In a vacuum pump's first two stages, smooth spinning walls drag gas along a fixed cylinder: down its inside, then up its outside. Depths are from the roof that it hangs from.

- It stands between two drum walls, Ø155 mm outside and Ø184 mm inside. Their tops are 11 mm deep, the drum's floor 55.9 mm. Gas must pass over the wall tops and under the cylinder.
- The drum turns clockwise from above at 18,000 rpm. Hot and at speed, the inner wall swells outward by an estimated 0.23 mm on the radius; the outer one swells away.
- The first stage must pass 150 m³/h plus back-leakage.
- The roof has six M4 threads on Ø144. A fixed ring of Ø176.06 bore, 4 mm deep at the roof, gives the centre.
- An inlet screen covers the roof to Ø114.
- The cylinder is lowered over the drum unseen.
- Make 500 a year.

The gas goes down inside and up outside while both walls turn the same way, so the cylinder carries six helical ribs on each face, of opposite hand. It is turned from 6061 tube, and both sets are chased in one chucking.

The wall lies between Ø168 and Ø176, and its plain top centres in the fixed ring. Inside, that leaves a 3,300 mm² annulus. With a 180 mm lead and 13% lost to ribs, the ceiling is 3,300 mm² × 0.87 × 0.325 × 73 m/s = 245 m³/h, well above 150.

Rib tips clear the inner drum wall by 0.45 mm, of which swelling takes 0.23. The outer wall moves away, so 0.2 mm is enough there.

A 4 mm flange turns inward for six countersunk M4 screws. It leaves 7 mm over the drum for gas and clears the screen. The lower rib ends taper by 0.6 mm over 2 mm, to guide the cylinder over the drum.

The part in CadQuery (millimetres):

```python
"""Inner drag stator.

z points up from the cylinder's lower end, which lies 49 below the roof. The Z_ constants are heights over the floor that the pump stands on.
"""

import math

import cadquery as cq

Z_ROOF = 352
Z_RIB, Z_DRUM_TOP = 303, 341
DRUM_WALLS = [(74, 77.5), (92, 95.5), (106.5, 110)]
DRAG_GAP, RIB_STARTS, RIB_T = 0.2, 6, 4
DRUM_GROWTH = 0.25, 0.3, 0.4  # more gap outside each wall, which swells 0.23, 0.33 and 0.44 at full speed and 100 K over its stator
RIB_LEAD_IN = 0.6, 2  # guides the ribs over the drum as the head is lowered
INNER_WALL = (84, 88)
RIB_HIGH = Z_DRUM_TOP - Z_RIB
INNER_RIBS = (DRUM_WALLS[0][1] + DRAG_GAP + DRUM_GROWTH[0], 180), (DRUM_WALLS[1][0] - DRAG_GAP, -144)
INNER_SCREWS = (72, 6, 0)
DRAG_FLANGE = 4
METRIC = {3: (0.5, 3.4, 5.5, 2.5, 6.5), 4: (0.7, 4.5, 7, 3, 8), 5: (0.8, 5.5, 8.5, 4, 9), 6: (1, 6.6, 10, 5, 11), 8: (1.25, 9, 13, 6, 15)}


def at(angle, u):
    return u * math.cos(math.radians(angle)), u * math.sin(math.radians(angle))


def ring(radii, z0, z1):
    return cq.Workplane("XY").workplane(offset=z0).circle(radii[1]).circle(radii[0]).extrude(z1 - z0)


def helical_ribs(r0, r1, z0, z1, lead, starts=RIB_STARTS, thick=RIB_T):
    """Ribs of even thickness between two radii; a negative lead is left-handed."""
    span = 360 * thick / abs(lead)
    rib = (
        cq.Workplane("XY")
        .workplane(offset=z0)
        .moveTo(r0, 0)
        .lineTo(r1, 0)
        .threePointArc(at(span / 2, r1), at(span, r1))
        .lineTo(*at(span, r0))
        .threePointArc(at(span / 2, r0), (r0, 0))
        .close()
        .twistExtrude(z1 - z0, 360 * (z1 - z0) / lead)
    )
    return [rib.rotate((0, 0, 0), (0, 0, 1), 7 + 360 * k / starts) for k in range(starts)]


def ribbed_wall(wall, top, inner, outer):
    """A tube with helical ribs inside and outside."""
    tips, (lead, long) = (inner[0], outer[0]), RIB_LEAD_IN
    tube = ring(wall, -2, top)
    for radii, ribs in (((tips[0] - 0.5, wall[0] + 1), inner), ((wall[1] - 1, tips[1] + 0.5), outer)):
        for rib in helical_ribs(*radii, -1, RIB_HIGH, ribs[1]):
            tube = tube.union(rib)
    envelope = (
        cq.Workplane("XZ")
        .polyline([(tips[0] + lead, 0), (tips[1] - lead, 0), (tips[1], long), (tips[1], top + 1), (tips[0], top + 1), (tips[0], long)])
        .close()
        .revolve(360, (0, 0), (0, 1))
    )
    return tube.intersect(envelope, clean=True)


top = Z_ROOF - Z_RIB
flange_underside = cq.Plane(origin=(0, 0, top - DRAG_FLANGE), xDir=(1, 0, 0), normal=(0, 0, -1))

stator = (
    ribbed_wall(INNER_WALL, top, *INNER_RIBS)
    .union(ring((INNER_SCREWS[0] - 8, INNER_WALL[0] + 1), top - DRAG_FLANGE, top))
    .copyWorkplane(cq.Workplane(flange_underside))
    .polarArray(INNER_SCREWS[0], INNER_SCREWS[2], 360, INNER_SCREWS[1])
    .cskHole(METRIC[4][1], 2 * 1.12 * 4, 90)
)

result = stator
```
